Users wipe the centrifuge's console with detergent and 70% ethanol, and tubes get spilled over it. The film on top must keep all of that out of the keys and electronics.

In mm, x from the machine's middle, y up the console's slope from deck height. The film lies in a 0.3 deep recess in the fascia with corners (10, −12), (216, −12), (216, −97), (10, −96), the lower edge arched through (112, −114). The panel beneath is the recess's floor; it ends 0.9 inside that outline and is glued into the fascia. The film is glued to the panel.

Eight round keys, 13.6 across, stand 0.5 above the panel at (25, −35.5/−75.5), (86.5/112.5/138.5, −71), (169, −35.5/−54) and (191, −35.5). The start key, 20 across, is at (191, −72.5). All nine are crowned, 0.4 lower at the rim than in the middle. Each travels 0.3 against a 2.6 N switch; the user should feel no more than 5 N.

A display pane, 105×18 at (99, −45), and an LED at (83, −30.5) lie no higher than the panel and must stay visible. Quantity: 2,000 a year.

Any hole or joint over a key would let liquid in, so one unbroken sheet covers keys, display and lamp. Clear PET needs no cut-outs for the last two and withstands ethanol and detergent. At 0.3 mm it fills the recess and ends flush with the fascia, but for the thickness of its glue.

Flat film would have to stretch over the raised keys. I emboss a pillow at each one instead, 0.5 mm high, with a flat top as wide as the key and a 45° flank round it. When the key is pressed, the flat top bends down with the key's crowned middle; the flank, only 0.5 mm wide, is too stiff to give much. The 0.3 mm travel is less than the pillow's height, so the pillow does not turn inside out. The press force is still to be tested.

The outline stays 0.6 mm inside the recess, so the film drops in without buckling, and it still overlaps the panel's edge by 0.3 mm. That gap lets liquid down to the joints below, so the glue must run unbroken all round, both between film and panel and between panel and fascia. It stops short of the pillows, to leave the keys free.

The sheet is formed warm over a tool with all nine pillows, then trimmed to shape. This keeps their positions true to each other.

CAD program (build123d, mm):

```python
"""Panel film. One unbroken sheet over keys, lamp and display, with a pillow embossed at each key."""

from build123d import *

FILM, FILM_T = [(10, -12), (216, -12), (216, -97), (112, -114), (10, -96)], 0.3
KEY_D = 13.6
START_D = 20
START_AT = (191, -72.5)
EMBOSS = 0.5
BLUE_KEYS, PALE_KEYS = [(25, -35.5), (86.5, -71), (112.5, -71), (138.5, -71), (169, -35.5), (169, -54)], [(191, -35.5), (25, -75.5)]
KEYS = [*BLUE_KEYS, *PALE_KEYS, START_AT]
LOW = (Align.CENTER, Align.CENTER, Align.MIN)


def film_outline(inset=0):
    with BuildSketch() as film:
        with BuildLine():
            Polyline(FILM[4], *FILM[:3])
            ThreePointArc(*FILM[2:])
        make_face()
        fillet(film.vertices(), 5)
        if inset:
            offset(amount=-inset)
    return film.sketch


with BuildPart() as film:
    with BuildSketch():
        add(film_outline(0.6))
    extrude(amount=FILM_T)
    for places, r in ((KEYS[:-1], KEY_D / 2), ([START_AT], START_D / 2)):
        for z, grow, mode in ((FILM_T, FILM_T / 2, Mode.ADD), (0, 0, Mode.SUBTRACT)):
            with Locations(*[(*p, z) for p in places]):
                Cone(r + EMBOSS + grow, r + grow, EMBOSS, align=LOW, mode=mode)

result = film.part
```
